Six hollow arms stand in a row, 900 mm apart, on a welded frame. A 40 mm shaft in two lengths passes through them and swings the suction bars of a glass loader through 60 degrees. I need the housing that carries the shaft's bushes in each arm.

An arm is 80 mm wide over its two side walls, which are 4 mm sheet. From each side comes a flanged bronze bush 40 x 44, whose body goes 24 mm deep and whose flange rests on the arm's outer face. Each arm takes about 0.9 kN from the shaft. The welded frame will be out of line by more than the bushes allow, so plan for that. Two such frames per machine, hence 720 housings a year.

Two 4 mm walls are too thin to seat a bush, and welding will pull them out of line. So one piece of thick tube passes through both walls and is welded to each. It is 80 mm long, equal to the arm's width, so its ends form the faces for the bushes' flanges.

The outside is 60 mm and the finished bore 44, which leaves an 8 mm wall. The load of 0.9 kN hardly matters. The wall is there so that the weld's heat doesn't spoil the seat. It holds no metal for boring, though: a tube sawn with the finished bore would have nothing left to true up. So the tube is bought as 60 x 10, whose 40 mm bore leaves 2 mm a side; each arm must then stand less than 2 mm out of line. The program draws the part as it is after boring, and names the tube to saw.

The answer to the misalignment is the order of work: saw the 60 x 10 tube of S235, weld all six into the frame, then bore them to 44 H7 in one line. The two bushes take 48 of the 80 mm. The bush brings the flange and the sliding surface, so the housing needs only one more feature: both mouths of its bore are chamfered 1.7 mm x 45 degrees after boring. Sharp mouths would scrape the bush and catch the radius under its flange, so that the flange stands off the face.

CAD program (build123d, mm):

```python
"""Lift boss."""

import functools
from build123d import *

STEEL = "mild steel S235"
ORANGE = "#ff5420 paint"
GREY = "#45474c paint"
EAST = (1, 0, 0)
UP = (0, 0, 1)
ARM_WIDTH = 80
LIFT_BUSH_D = 44
LIFT_BOSS_D = 60
BUSH_CHAMFER = 1.7  # at the bore's mouths, clear of the radius under a bush's flange
pieces = {}


def piece(**facts):
    """Enters the piece of a make_ function in the list of pieces."""
    def enter(make):
        folder = make.__name__.removeprefix("make_")
        words = folder.capitalize().split("_")
        name = " ".join(word.upper() if word[1:].isdigit() else word for word in words)
        pieces[name] = facts if "bought" in facts else {"folder": folder, **facts}
        return functools.cache(make)
    return enter


def made(finish=GREY, material=STEEL, **facts):
    return piece(material=material, finish=finish, **facts)


def span(size):
    return size if isinstance(size, tuple) else (-size / 2, size / 2)


def facing(at, way):
    return Plane(origin=at, z_dir=way)


def turned(profile, at=(0, 0, 0), way=UP, mode=Mode.ADD, lead_in=0):
    """A profile of (radius, height), revolved about an axis; lead_in chamfers the edges of both end faces."""
    frame, ends = facing(at, way), (min(z for _, z in profile), max(z for _, z in profile))
    with BuildSketch(Plane(origin=at, x_dir=frame.x_dir, z_dir=-frame.y_dir)) as sketch:
        Polygon(*profile, align=None)
        if lead_in:
            chamfer([corner for corner in sketch.vertices() if corner.X > 1e-6 and any(abs(corner.Y - z) < 1e-6 for z in ends)], lead_in)
    revolve(sketch.sketch, Axis(at, way), mode=mode)


def ring(bore, d, z, edge=0):
    """The profile of a plain bush or disc."""
    z0, z1 = span(z)
    rim = [(d / 2 - edge, z0), (d / 2, z0 + edge), (d / 2, z1 - edge), (d / 2 - edge, z1)] if edge else [(d / 2, z0), (d / 2, z1)]
    return [(bore / 2, z0), *rim, (bore / 2, z1)]


@made(ORANGE)
def make_lift_boss():
    """Sawn from tube 60 x 10 and welded through both sides of an arm; the six of a frame are bored from 40 to 44 H7 in one line after welding, then chamfered. Drawn as finished."""
    with BuildPart() as boss:
        turned(ring(LIFT_BUSH_D, LIFT_BOSS_D, ARM_WIDTH), way=EAST)
        chamfer(boss.edges().filter_by(GeomType.CIRCLE).sort_by(SortBy.RADIUS)[:2], BUSH_CHAMFER)  # the bore's two mouths
    return boss.part


result = make_lift_boss()
```
